Each end of an aluminium slide, 98 mm wide and from 51.5 to 68 mm above the bed, needs a closure that keeps a loose top cover (64.8 to 66.8 mm high) in its grooves and carries a coloured insert, 87 x 8 mm, with three pegs 30 mm apart. The slide's flanks have slots 2 mm deep, 5.6 high and 23 long, centred at 61 mm, with a notch 0.8 mm deeper from 15.5 to 19.5 mm behind the end; a steel strip 76 mm wide passes underneath at 50 mm, and at the end of the travel a wall stands 7 mm beyond the slide. Fitters take it off for repairs and mustn't be able to refit it upside down; 4,000 are needed a year.

Frequent removal speaks for snap tabs instead of screws, and ABS is tough enough for them. Two arms reach back into the flank slots, and their 0.6 mm barbs catch in the notches. To pass, each arm bends about 0.55 mm over 15.7 mm, a strain of 1.5 x 1.95 x 0.55 / 15.7² = 0.65 %. Their tips end 0.8 mm short of the slots, which leaves room for a blade to lift them.

The cap is 5 mm thick and so stays 2 mm from the wall at the end of the travel. Its lower edge is cut up to 53 mm over a width of 78 mm, to clear the strip.

A recess in front takes the insert and its pegs. The back is cored out 1.4 mm, which leaves 1.6 mm of wall behind the recess.

Two small ribs on the back sit low. Turned upside down, they hit the top cover before the barbs latch, provided that the other cap is on and holds the cover. With both caps off, the loose cover slides away and the first cap can latch upside down. The cover then stands out 3.4 mm at the far end (4 mm of rib less 0.6 mm of end play) and keeps the second cap from latching, so the fitter has to take the first off again and turn it. The cap as drawn therefore misses the need that it can't be refitted upside down. To meet it, the right-hand slot at each end of the slide, seen from outside, must become 7.6 mm high instead of 5.6, and the cap's arm for it 2 mm higher too. Upside down, that arm, 7 mm high near its tip, can't enter the 5.6 mm slot, wherever the cover is.

The model, in FreeCAD:

```python
"""End cap. Its back lies on z = 0; x is across the slide, y up from the tabs' middle."""

import math
import FreeCAD as App
import Part
from FreeCAD import Vector

SLIDE_W = 98
SLIDE_Z0 = 51.5
SLIDE_H = 68
TAB_Z, TAB_H, TAB_L, TAB_T = 61, 5.6, 23, 2
LATCH_X = 15.5
LATCH_L = 4
CATCH_X, PRY_GAP = LATCH_X + 0.2, 0.8  # the barb's face, and room for a blade at the tab's tip
END_CAP_T, END_CAP_R, END_CAP_CHAMFER = 5, 3.5, 1.5
ARCH_W, ARCH_Z = 78, 53  # the cap's lower edge is cut up over the strip
KEY_X, KEY_Z0, KEY_Z1, KEY_T, KEY_L = 15, 54, 57.5, 1.3, 4  # two ribs that meet the cover if the cap is upside down
END_CAP_RIM, END_CAP_HOLLOW = 1.8, 1.4
TAB_X, BARB_H, BARB_W = SLIDE_W / 2 - TAB_T + 0.05, 0.6, 2.8
INSERT_L, INSERT_H, INSERT_T = 87, 8, 2
INSERT_PEG_YS, INSERT_PEG_D = (-30, 0, 30), 2.5
DRAFT = math.tan(math.radians(1))
X, Y, Z = Vector(1, 0, 0), Vector(0, 1, 0), Vector(0, 0, 1)


def mirrored(half):
    """A closed outline from its right half."""
    return half + [(-a, b) for a, b in half[::-1] if a]


def polygon(points):
    """A closed wire through 3D points."""
    return Part.makePolygon(points + points[:1])


def loft(bottom, top):
    """A solid between two outlines, from z = 0 to the cap's front."""
    return Part.makeLoft([polygon([Vector(a, b, 0) for a, b in bottom]),
                          polygon([Vector(a, b, END_CAP_T) for a, b in top])], True, True)


def slot(length, height, z):
    """A slot's outline, centred on the z axis."""
    r = height / 2
    a = length / 2 - r
    return Part.Wire([
        Part.LineSegment(Vector(-a, -r, z), Vector(a, -r, z)).toShape(),
        Part.Arc(Vector(a, -r, z), Vector(a + r, 0, z), Vector(a, r, z)).toShape(),
        Part.LineSegment(Vector(a, r, z), Vector(-a, r, z)).toShape(),
        Part.Arc(Vector(-a, r, z), Vector(-a - r, 0, z), Vector(-a, -r, z)).toShape(),
    ])


def rounded(centre, width, height, r):
    """A rectangle's outline with round corners."""
    a, b = width / 2, height / 2
    k = r * (1 - math.sqrt(0.5))

    def line(x0, y0, x1, y1):
        return Part.LineSegment(centre + Vector(x0, y0, 0), centre + Vector(x1, y1, 0)).toShape()

    def arc(x0, y0, x1, y1, x2, y2):
        return Part.Arc(centre + Vector(x0, y0, 0), centre + Vector(x1, y1, 0), centre + Vector(x2, y2, 0)).toShape()

    return Part.Wire([
        line(-a + r, -b, a - r, -b),
        arc(a - r, -b, a - k, -b + k, a, -b + r),
        line(a, -b + r, a, b - r),
        arc(a, b - r, a - k, b - k, a - r, b),
        line(a - r, b, -a + r, b),
        arc(-a + r, b, -a + k, b - k, -a, b - r),
        line(-a, b - r, -a, -b + r),
        arc(-a, -b + r, -a + k, -b + k, -a + r, -b),
    ])


def arch_outline(corner, foot, r, z):
    """The opening over the strip, grown by r with round corners."""
    out = Vector(corner.y - foot.y, foot.x - corner.x, 0)
    out.normalize()
    middle = out + Y
    middle.normalize()
    right = [p + Z * z for p in (foot + out * r, corner + out * r, corner + middle * r, corner + Y * r)]
    left = [Vector(-p.x, p.y, p.z) for p in right]
    return Part.Wire([
        Part.LineSegment(right[0], right[1]).toShape(),
        Part.Arc(right[1], right[2], right[3]).toShape(),
        Part.LineSegment(right[3], left[3]).toShape(),
        Part.Arc(left[3], left[2], left[1]).toShape(),
        Part.LineSegment(left[1], left[0]).toShape(),
        Part.LineSegment(left[0], right[0]).toShape(),
    ])


def front_edges(shape):
    """The edges that lie in the cap's front."""
    return [e for e in shape.Edges if all(abs(v.Z - END_CAP_T) < 1e-4 for v in e.Vertexes)]


high, low, arch, rim = SLIDE_H - 0.3 - TAB_Z, SLIDE_Z0 - TAB_Z, ARCH_Z - TAB_Z, END_CAP_RIM
side = SLIDE_W / 2
inset = END_CAP_T * DRAFT

cap = loft(mirrored([(side, low), (side, high)]),
           mirrored([(side - inset, low + inset), (side - inset, high - inset)]))
cap = cap.makeFillet(END_CAP_R, [e for e in front_edges(cap) if e.BoundBox.XLength < 0.01])
cap = cap.makeFillet(0.5, [e for e in front_edges(cap) if e.BoundBox.YLength < 0.01])

# a foot at each side of the strip
slant = inset * math.sqrt(2)
cap = cap.common(loft(
    mirrored([(side - END_CAP_CHAMFER - 1, low - 1), (side + 1, low + END_CAP_CHAMFER + 1), (side + 1, high + 1)]),
    mirrored([(side - END_CAP_CHAMFER - 1 - slant, low - 1), (side + 1, low + END_CAP_CHAMFER + 1 + slant), (side + 1, high + 1)])))
corner = Vector(ARCH_W / 2, arch, 0)
foot = Vector(ARCH_W / 2 + 1, low - 1, 0)
cap = cap.cut(Part.makeLoft([
    arch_outline(corner, foot, 0.001, 0),  # all but sharp at the back; the draft rounds the corners
    arch_outline(corner, foot, inset, END_CAP_T),
], True, True))
cap = cap.removeSplitter()

# recess for the insert
inset = INSERT_T * DRAFT
cap = cap.cut(Part.makeLoft([
    slot(INSERT_L + 0.4, INSERT_H + 0.4, END_CAP_T),
    slot(INSERT_L + 0.4 - 2 * inset, INSERT_H + 0.4 - 2 * inset, END_CAP_T - INSERT_T),
], True, True))

# cored from behind
core = Part.Face(rounded(Vector(0, (high + arch - rim) / 2, 0), 2 * (TAB_X - rim), high - arch - 3 * rim, 1))
core = core.extrude(Z * END_CAP_HOLLOW)
for x in INSERT_PEG_YS:
    core = core.cut(Part.makeCylinder(INSERT_PEG_D, END_CAP_HOLLOW, Vector(x, 0, 0)))
cap = cap.cut(core)
for x in INSERT_PEG_YS:
    cap = cap.cut(Part.makeCylinder(INSERT_PEG_D / 2, END_CAP_T, Vector(x, 0, 0)))

# keys
inset = (END_CAP_HOLLOW + KEY_L) * DRAFT
key_y = (KEY_Z0 + KEY_Z1) / 2 - TAB_Z
keys = [Part.makeLoft([
    rounded(Vector(x, key_y, END_CAP_HOLLOW), KEY_T, KEY_Z1 - KEY_Z0, 0.4),
    rounded(Vector(x, key_y, -KEY_L), KEY_T - 2 * inset, KEY_Z1 - KEY_Z0 - 2 * inset, 0.4 - inset),
], True, True) for x in (-KEY_X, KEY_X)]

# the arm tapers for draft
arm = Part.Face(polygon([Vector(a, -TAB_H, b) for a, b in [
    (TAB_X, 0), (TAB_X + 0.2, -TAB_L), (SLIDE_W / 2 - 0.25, -TAB_L), (SLIDE_W / 2, 0)]]))
arm = arm.extrude(Y * (2 * TAB_H))
root, tip, end = TAB_H / 2 - 0.1, TAB_H / 2 - 0.3, PRY_GAP - TAB_L
outline = Part.Wire([
    Part.LineSegment(Vector(0, -tip, end + tip), Vector(0, -root, 0)).toShape(),
    Part.LineSegment(Vector(0, -root, 0), Vector(0, root, 0)).toShape(),
    Part.LineSegment(Vector(0, root, 0), Vector(0, tip, end + tip)).toShape(),
    Part.Arc(Vector(0, tip, end + tip), Vector(0, 0, end), Vector(0, -tip, end + tip)).toShape(),
])
tab = arm.common(Part.Face(outline).extrude(X * SLIDE_W))

# barb with its lead-in
catch, heel = -CATCH_X, TAB_X + 0.5
barb = Part.Face(polygon([Vector(a, -BARB_W / 2, b) for a, b in [
    (heel, catch), (TAB_X - BARB_H, catch), (TAB_X - BARB_H, catch - 0.6), (heel, catch - LATCH_L)]]))
tab = tab.fuse(barb.extrude(Y * BARB_W)).removeSplitter()

result = cap.multiFuse(keys + [tab, tab.mirror(Vector(), X)]).removeSplitter()
Part.show(result)
```
